Design the face of a desk robot, the front half of a head that is closed for good; two a year. The datum is the middle of the bottom edge in the seam plane. The ABS rear half is 89 mm wide below, 80 above and 61 high, with 3.6 mm pegs, 4 long, at x ±39.7, z 4.5 and x ±35.8, z 56.5. Its hooks catch 4 mm past the seam inside the side walls at z 18. Its pad housing above the neck joint is 11.6 wide, from z 19.2 to 25.7, and reaches 10.3 mm forward. Both halves enclose the neck's 22 mm ball at z 7.9, which is pressed down with 15 N. Its 8 mm rod leaves through the bottom and leans up to 25° any way. White eyeballs, 17 across and 3 thick, sit at x ±16.5, z 39.5, each with a 3.4 mm square hole for a green pupil, 2.3 right of its centre and 1.8 above. Antenna wires of 1.5 mm enter on the seam at z 47.5. A wide smile and a jaw should show.

The face carries raised detail, so it can't lie on the printer's bed. I print this half in ABS with its seam down and the face on top. Six ribs, 1.1 thick and 11 apart, carry the 2.4 mm face, so the printer bridges 9.9 mm between them, and up to about 14 beside the outer ones.

The jaw stands 1 mm proud below the smile. The smile is a groove 1.8 wide and 0.8 deep. It crosses the neck's socket, where 1.7 mm of plastic remains, and so leaves a closed floor of 0.9.

The pupils are square posts of 3.2, standing 2.2 high on the face. They stand in the holes of the eyeballs, give the green pupil without paint, and stop the eyeballs turning while they are welded.

Behind the face, a pocket with 0.4 of room all round takes the pad housing, so the weld never touches it. Peg holes of 3.8 and two ledges meet the rear half.

CAD program (build123d, mm):

```python
"""Head front."""

from math import atan, degrees, radians, sqrt, tan
from build123d import *

WALL, FACE_WALL, CUP_WALL = 2, 2.4, 2
RIB, RIB_HEIGHT = 1.1, 4
PLAY = 0.2  # across a peg or key that is welded in
RUN = 0.4  # on each side of the pad housing
SPARE = 1  # under the end of a peg or key
LEAD_IN = 0.4
EDGE, SEAM = 0.5, 0.2
CORNER = 1
PEG_D, PEG_LENGTH, BOSS = 3.6, 4, 7.4
HOOK_WIDTH, HOOK_REACH, HOOK_NOSE = 10, 4, 3  # the catch lies so far past the seam
BARB = 0.8  # on the hook and on its ledge; they overlap by this less PLAY
HOOK_ROOM = 0.3  # between barb and ledge with the seam shut, so that a hook snaps in though their printed undersides sag
HEAD_HOOK = 1.2
DRY = 3  # the weld, and any seat, end so far from where a ball crosses the seam
DRY_GAP, MOAT = 0.4, 1.5  # the back half falls short of the seam: its wall beside a mouth, and its cups
PAD_HEIGHT = 6
PAD_POCKET = (7.6, 12)  # it grips the pad one way, and lets it bulge the other
PAD_FOOT, PAD_STEP = 9.6, 1  # a low step at each end of its floor keeps the pad in the middle
NECK_SQUEEZE = 1.2
SEAT_PROUD = 0.3  # the rest of a socket is so far off the ball
SEAT_AT, SEAT_HALF, SEAT_FOOT = 30, 3, 10  # degrees from the ball's equator, and to each side of that
WIRE_D = 1.5
BALL_D = 22
NECK_DEPTH = 7.9
NECK_MOUTH = 15.8
HEAD_BOTTOM, HEAD_TOP, HEAD_HEIGHT, HEAD_DEPTH = 89, 80, 61, 26
HEAD_SLANT = degrees(atan((HEAD_BOTTOM - HEAD_TOP) / 2 / HEAD_HEIGHT))
HEAD_PEGS = [(side * x, z) for side in (-1, 1) for x, z in ((39.7, 4.5), (35.8, 56.5))]
HEAD_HOOKS = (18,)
FACE_RIBS, RIB_PITCH = 6, 11  # the face is bridged from rib to rib
SMILE = [(0, 9.4), (15.4, 10.4), (30.6, 13), (34, 22.2), (46, 26.2)]
SMILE_WIDTH, SMILE_DEPTH, JAW_PROUD = 1.8, 0.8, 1  # the groove keeps a closed floor over the neck's socket
EYE_X = 16.5
EYE_Z = 39.5
EYE_PROUD = 3
PUPIL, PUPIL_AT, PUPIL_DEPTH = 3.4, (2.3, 1.8), 0.8
ANTENNA_Z = 47.5
ON_BED = (Align.CENTER, Align.CENTER, Align.MIN)
PAD_ABOVE = Rot(180, 0, 0)
HEAD_SOCKETS = [((0, NECK_DEPTH), 180, BALL_D, (NECK_MOUTH,) * 2, NECK_SQUEEZE, PAD_ABOVE)]


def trapezoid(bottom, top, height):
    """The outline of the head."""
    with BuildSketch() as outline:
        Polygon((-bottom / 2, 0), (bottom / 2, 0), (top / 2, height), (-top / 2, height), align=None)
        fillet(outline.vertices(), CORNER)
    return outline.sketch


def side_wall(bottom, slant, side, z):
    """On the side of the head, over the seam, with z outward."""
    return Pos(side * (bottom / 2 - z * tan(radians(slant))), 0, z) * Rot(0, side * (90 - slant), 0)


def socket(d, mouth, squeeze, pad_side):
    """The room for a ball whose rod leaves along z, with a pocket for its pad along pad_side's z and a ring seat opposite.
    Toward front and back it is a cone that prints unsupported."""
    r, free = d / 2, d / 2 + SEAT_PROUD
    knee = free * sqrt(0.5)
    with BuildPart() as room:
        Sphere(free)
        with BuildSketch(mode=Mode.PRIVATE) as roof:
            Polygon((0, knee), (knee, knee), (2 * knee - free, free), (0, free), align=None)
            mirror(about=Plane.XZ)
        with BuildPart(mode=Mode.SUBTRACT):
            with BuildSketch(Plane(pad_side * Rot(-90, 0, 0))):
                with BuildLine():
                    seat = CenterArc((0, 0), r, SEAT_AT - SEAT_HALF, 2 * SEAT_HALF)
                    foot = CenterArc((0, 0), free + SEAT_PROUD, SEAT_AT - SEAT_FOOT, 2 * SEAT_FOOT)
                    Line(seat @ 0, foot @ 0)
                    Line(seat @ 1, foot @ 1)
                make_face()
            revolve(axis=Axis(pad_side))
            Box(2 * d, 2 * DRY, 2 * d, mode=Mode.SUBTRACT)  # the seat never crosses the seam
        revolve(roof.sketch.faces(), Axis.Y)
        with Locations(pad_side):
            floor = r - squeeze + PAD_HEIGHT
            Box(*PAD_POCKET, floor - PAD_STEP, align=ON_BED)
            Box(PAD_POCKET[0], PAD_FOOT, floor, align=ON_BED)
        with BuildSketch():
            if mouth[0] == mouth[1]:
                Circle(mouth[0] / 2)
            else:
                Ellipse(mouth[0] / 2, mouth[1] / 2)
        extrude(amount=d)
    return room.part


def latch(hollow, thick, front):
    """Inside a side wall, with z outward: the back half's hook, which rises from its panel, or the front half's ledge."""
    face = -WALL - BARB - PLAY
    with BuildPart() as part:
        with BuildSketch(Plane.YZ):
            if front:
                ledge = HOOK_ROOM - HOOK_REACH
                Polygon((0, -WALL / 2), (ledge, -WALL / 2), (ledge, -WALL - BARB), (-HOOK_NOSE, -WALL - BARB), (0, -WALL), align=None)
            else:
                nose = -HOOK_REACH - HOOK_NOSE
                Polygon((-HOOK_REACH, face), (-HOOK_REACH, face + BARB), (-HOOK_REACH - LEAD_IN, face + BARB), (nose, face), (nose, face - thick),
                        (hollow - CORNER, face - thick), (hollow, face - thick - CORNER), (hollow, face), align=None)
        extrude(amount=HOOK_WIDTH / 2, both=True)
    return part.part


def half_shell(outline, depth, sockets, pegs, hooks, hook, front, face_up=False, ramp=None):
    """Half of the head, with its seam at y = 0. The front half lies toward -y, the back half toward +y."""
    way = Vector(0, -1 if front else 1, 0)
    size, hollow = outline.bounding_box().size, depth / 2 - (FACE_WALL if front else WALL)
    with BuildPart() as shell:
        extrude(Plane.XZ * outline, depth / 2, dir=way)
        chamfer(shell.faces().sort_by(Axis.Y)[0 if front else -1].edges(), EDGE)
        chamfer(shell.faces().sort_by(Axis.Y)[-1 if front else 0].edges(), SEAM)
        if ramp:
            with BuildSketch(Plane.YZ):
                Polygon((depth / 2 - ramp[1], 0), (depth / 2, 0), (depth / 2, ramp[0]), align=None)
                mirror(about=Plane.YZ)
            extrude(amount=size.X, both=True, mode=Mode.SUBTRACT)
        with BuildSketch(mode=Mode.PRIVATE) as cups:
            for at, _, d, *_ in sockets:
                with Locations(at):
                    RegularPolygon(d / 2 + CUP_WALL, 8, major_radius=False, rotation=22.5)
        with BuildSketch(Plane.XZ, mode=Mode.PRIVATE) as room:  # all but the wall, the cups and the bosses
            add(outline)
            inside = offset(amount=-WALL)
            add(cups.sketch, mode=Mode.SUBTRACT)
            with Locations(*pegs):
                Rectangle(BOSS, BOSS, mode=Mode.SUBTRACT)
            if face_up:
                with Locations((0, size.Y / 2)), GridLocations(RIB_PITCH, 0, FACE_RIBS, 1):
                    Rectangle(RIB, size.Y, mode=Mode.SUBTRACT)
        extrude([face for face in room.sketch.faces() if face.area > 2 * BOSS**2], hollow, dir=way, mode=Mode.SUBTRACT)
        if not face_up:
            with BuildSketch(Plane.XZ.offset(-way.Y * hollow)):  # a low cross stiffens the panel
                with Locations((0, size.Y / 2)):
                    Rectangle(RIB, size.Y)
                    Rectangle(size.X, RIB)
                add(inside, mode=Mode.INTERSECT)
            extrude(amount=RIB_HEIGHT, dir=-way)
        with Locations(Plane.XZ), Locations(*pegs):
            if front:
                Cylinder((PEG_D + PLAY) / 2, PEG_LENGTH + SPARE, align=ON_BED, mode=Mode.SUBTRACT)
                Cone((PEG_D + PLAY) / 2 + LEAD_IN, (PEG_D + PLAY) / 2, LEAD_IN, align=ON_BED, mode=Mode.SUBTRACT)
            else:
                Cylinder(PEG_D / 2, PEG_LENGTH, align=ON_BED)
        if not front:
            chamfer(shell.edges().group_by(Axis.Y)[0], LEAD_IN)
            with BuildSketch(Plane.XZ):  # acetone wicks along the tight land only, and stops at these steps
                add(inside)
                with Locations(*pegs):
                    Rectangle(BOSS, BOSS, mode=Mode.SUBTRACT)
            extrude(amount=-MOAT, mode=Mode.SUBTRACT)
            with BuildSketch(Plane.XZ):
                for at, _, d, *_ in sockets:
                    with Locations(at):
                        Circle(d / 2 + SEAT_PROUD + DRY)
            extrude(amount=-DRY_GAP, mode=Mode.SUBTRACT)
        for (x, z), angle, d, mouth, squeeze, pad_side in sockets:
            if pad_side is PAD_ABOVE:  # this pad's pocket lies wholly in the back half, and enters the front one dry
                play = RUN if front else 0
                low, high = z + d / 2 + SEAT_PROUD - play, z + d / 2 - squeeze + PAD_HEIGHT + CUP_WALL + play
                eaves = -PAD_POCKET[1] / 2 - SPARE - play
                with BuildSketch(Plane.YZ.offset(x)):
                    Polygon((hollow, low), (hollow, high), (eaves, high), (eaves - (high - low) / 2, (low + high) / 2), (eaves, low), align=None)
                extrude(amount=PAD_POCKET[0] / 2 + CUP_WALL + play, both=True, mode=Mode.SUBTRACT if front else Mode.ADD)
            add(Pos(x, 0, z) * Rot(0, angle, 0) * socket(d, mouth, squeeze, pad_side), mode=Mode.SUBTRACT)
        with Locations(*hooks):
            add(latch(hollow, hook, front))
    return shell.part


def antenna_place(side):
    return side_wall(HEAD_BOTTOM, HEAD_SLANT, side, ANTENNA_Z)


def head_half(front):
    hooks = [side_wall(HEAD_BOTTOM, HEAD_SLANT, side, z) for side in (-1, 1) for z in HEAD_HOOKS]
    with BuildPart() as head:
        add(half_shell(trapezoid(HEAD_BOTTOM, HEAD_TOP, HEAD_HEIGHT), HEAD_DEPTH, HEAD_SOCKETS, HEAD_PEGS, hooks, HEAD_HOOK, front, face_up=front))
        with Locations(antenna_place(-1), antenna_place(1)):  # an antenna's wire locates it
            CounterSinkHole((WIRE_D + PLAY) / 2, (WIRE_D + PLAY) / 2 + LEAD_IN, WALL + SPARE, 90)
    return head.part


face = Plane.XZ.offset(HEAD_DEPTH / 2)
smile = [(-x, z) for x, z in SMILE[:0:-1]] + SMILE
with BuildPart() as head:
    add(head_half(front=True))
    with BuildSketch(face.offset(-EDGE)):  # the raised jaw
        Polygon((smile[0][0], -1), (smile[-1][0], -1), *smile[::-1], align=None)
        add(trapezoid(HEAD_BOTTOM, HEAD_TOP, HEAD_HEIGHT), mode=Mode.INTERSECT)
    extrude(amount=EDGE + JAW_PROUD)
    chamfer(head.edges().group_by(Axis.Y)[0], EDGE)
    with BuildSketch(face.offset(-SMILE_DEPTH)):
        with BuildLine():
            Polyline(*smile)
            offset(amount=SMILE_WIDTH / 2, side=Side.BOTH)
        make_face()
    extrude(amount=SMILE_DEPTH + JAW_PROUD, mode=Mode.SUBTRACT)
    with BuildSketch(face):  # the pupils: square posts that also clock the eyeballs
        with Locations(PUPIL_AT), Locations((-EYE_X, EYE_Z), (EYE_X, EYE_Z)):
            Rectangle(PUPIL - PLAY, PUPIL - PLAY)
    extrude(amount=EYE_PROUD - PUPIL_DEPTH)

result = head.part
```
